- Closes the gap between a stand-on truck's side wall and its removable middle covers, and hides the raw edge of the chassis plate below.
- Datum: that plate's upright rear edge and its level top edge. The rear edge runs 458 mm down; the top edge runs 300 mm forward. A 112 mm radius joins them.
- The side wall's inner face is flush with the plate's outer face. The part is fixed to the wall, and comes off with it. At the top edge's height the wall ends 158 mm forward of the rear edge. On its studs it has 0.5 mm of play all round.
- Measured from the wall's face, the middle covers start at 60.2 mm; forward, another starts at 40.2 mm and hangs 4.4 mm above the top edge. A steel plate that is lifted out upward for service starts at 59.2 mm.
- At the foot of its rear edge the chassis plate steps out level toward the rear, with a 10 mm radius in the corner.
- Load: only a rider's hand or knee.
- Left and right are needed: 120 in all a year.

The part is a visible skin with next to no load, so 1.9 mm DC01 sheet does. One laser-cut strip, rolled through a single quarter turn, covers both edges without a seam.

Its inside radius is 118 mm, a little more than the chassis plate's 112 mm. The strip passes about 6 mm behind the rear edge and 1.3 mm above the top edge, so it clears the plate when the wall is fitted.

The top run lies that low because of the cover that hangs over it forward. At 2.1 mm above the edge it would leave only 0.4 mm there, and the wall's play alone is 0.5 mm, so the strip could push that cover up. At 1.3 mm it leaves 4.4 - 1.3 - 1.9 = 1.2 mm, and both gaps are more than twice the play.

The width is 57.2 mm. That leaves 2 mm to the plate that lifts out, and 3 mm to the covers. The lower end stops 3 mm above the chassis plate's step, and 2 mm clear of the radius in its corner.

The strip has no holes and no flange, and its section is the same all across. The same part therefore fits left and right. Its long edge is welded to the wall as far as the wall reaches, and it is painted with it. The front 142 mm stand free: less than 15 N at the end bends them down onto the plate's top edge, which then carries the hand.

CAD program (CadQuery, mm):

```python
"""Shoulder, drawn at its place along the truck: y runs forward, and z up from the floor.

The chassis plate's rear edge is at y = 563, and its top edge at z = 858. x runs from the strip's free edge, at 0, to the wall.
"""

import cadquery as cq

T2 = 1.9
T5 = 4.76
T13 = 12.7
HALF = 365  # half the width over the walls
WALL_IN = HALF - T5
SHOULDER_X, SHOULDER_Y, SHOULDER_R = 303, 555, 118
SIDE_TOP = 400
FRONT_Y = 850
COWL_Z = 862
SHOULDER_Z = COWL_Z - 0.8  # its top face, 1.2 under the cover that hangs over it forward
FRONT_FACE = FRONT_Y + T13

# the bend's centre
BEND_Y = SHOULDER_Y + T2 + SHOULDER_R
BEND_Z = SHOULDER_Z - T2 - SHOULDER_R

shoulder = (
    cq.Workplane("YZ")
    .moveTo(FRONT_FACE, SHOULDER_Z)
    .lineTo(BEND_Y, SHOULDER_Z)
    .tangentArcPoint((SHOULDER_Y, BEND_Z), relative=False)
    .lineTo(SHOULDER_Y, SIDE_TOP + 3)
    .lineTo(SHOULDER_Y + T2, SIDE_TOP + 3)
    .lineTo(SHOULDER_Y + T2, BEND_Z)
    .tangentArcPoint((BEND_Y, SHOULDER_Z - T2), relative=False)
    .lineTo(FRONT_FACE, SHOULDER_Z - T2)
    .close()
    .extrude(WALL_IN - SHOULDER_X)
)

result = shoulder
```
